Background: limit switches on the lifting columns of a load carrier are set once, on the bench, and must then stay put through years of rough rental use. This part holds one switch.

Requirements, from the middle of the column's slot:
- Hold an M8 x 1 proximity switch square to a flat 23 mm wide. Its depth must be adjustable, and a 13 mm nut locks it.
- Let the switch move 2 mm up or down, without turning.
- Keep the slot covered in every position; it is 8.5 mm wide and 12.5 high.
- Two M4 threads lie in the column, 14 and 22 mm along the flat.
- Only 34 mm of the flat is free in that direction, as a second switch is mounted beyond.
- The load is the switch's own 15 g and the pull of its lead.
- 1,600 a year.

The switch needs a thread for depth and a slide for height, and a flat plate gives both. It is laser-cut from 4 mm S235, which holds four turns of M8 x 1; the lock nut secures the setting. It is tumbled and zinc-plated.

The plate is 16 x 41 mm. It reaches 10 mm past the switch's axis on the free side. Shifted by 2 mm it still covers the column's slot, which ends 6.25 mm from the middle, by 1.75 mm. The other end reaches 31 mm, or 33 when shifted, within the 34 allowed.

Both screws pass through a single slot, 4.5 mm wide. Its end centres lie at 12 and 24 mm, so the screws at 14 and 22 have exactly 2 mm each way. Two screws in one slot guide the plate straight and clamp it; with one screw it could turn and take the switch off its line.

CAD program (CadQuery, mm):

```python
"""Switch plate. Origin on the switch's axis. It covers the column's slot wherever it is set, and two screws in its own slot guide and clamp it."""

import cadquery as cq

SWITCH_SHIFT = 2
SWITCH_PLATE_W, SWITCH_PLATE_T, SWITCH_PLATE_YS, SWITCH_SCREWS = 16, 4, (-10, 31), [(0, 14), (0, 22)]
CLEAR = {3: 3.4, 4: 4.5, 5: 5.5, 6: 6.6, 8: 9, 10: 11}

(y0, y1), ((_, near), (_, far)) = SWITCH_PLATE_YS, SWITCH_SCREWS
slot_y = (near + far) / 2
slot_length = 2 * (far + SWITCH_SHIFT - slot_y) + CLEAR[4]

result = (
    cq.Workplane("XY")
    .center(0, (y0 + y1) / 2)
    .rect(SWITCH_PLATE_W, y1 - y0)
    .extrude(SWITCH_PLATE_T)
    .edges("|Z")
    .fillet(3)
    .faces(">Z")
    .workplane(origin=(0, 0, 0))
    .hole(8)
    .faces(">Z")
    .workplane(origin=(0, slot_y, 0))
    .slot2D(slot_length, CLEAR[4], 90)
    .cutThruAll()
)
```
